- Takes the last of a piston's impact at the end of its stroke, after an air cushion has done most of the braking.
- Sits on a 20 mm neck, in a gap 2 mm long between the piston's face and a 24 mm shoulder.
- Strikes a flat cover face that starts at 29 mm diameter, outside a central cavity.
- That face has a 3.3 mm air hole, 21.1 mm from the axis, which must stay open.
- When the stroke reverses, air comes from the cavity and must reach the whole piston at once.
- Holds up to 2,560 N at rest (air push plus the weight of a 60 kg load and the moving parts); greased air.
- Two per cylinder, 6,000 a year.

The air hole's inner edge lies 19.45 mm from the axis. An outside diameter of 38 mm stops 0.45 mm short of it and uses nearly all the face inside the hole.

Against the cover, the contact runs from 29 to 38 mm. Less the vents that is about 420 mm², so 2,560 N gives 6.1 MPa. Urethane is tough enough to be hit and squeezed like this many times; its life is still to be tested.

Four vents, 3 mm wide and 0.6 mm deep, cross the striking face. Without them the bumper would seal against the cover, and air from the cavity would push on the middle of the piston only.

The ring is a flat moulding 2 mm thick that fills its gap, with the vents on one side so that the mould opens straight.

CAD program (build123d, mm):

```python
"""Bumper. Urethane ring; its vents let air reach the whole piston at the start of a stroke."""

from build123d import *

BUMPER_D, BUMPER_T, BUMPER_VENTS, VENT_W, VENT_DEPTH = 38, 2, 4, 3, 0.6
RING_NECK_D = 20
DOWN = (Align.CENTER, Align.CENTER, Align.MAX)

with BuildPart() as bumper:
    with BuildSketch():
        Circle(BUMPER_D / 2)
        Circle(RING_NECK_D / 2, mode=Mode.SUBTRACT)
    extrude(amount=BUMPER_T)
    with Locations((0, 0, BUMPER_T)), PolarLocations((BUMPER_D + RING_NECK_D) / 4, BUMPER_VENTS):
        Box(BUMPER_D / 2, VENT_W, VENT_DEPTH, align=DOWN, mode=Mode.SUBTRACT)

result = bumper.part
```
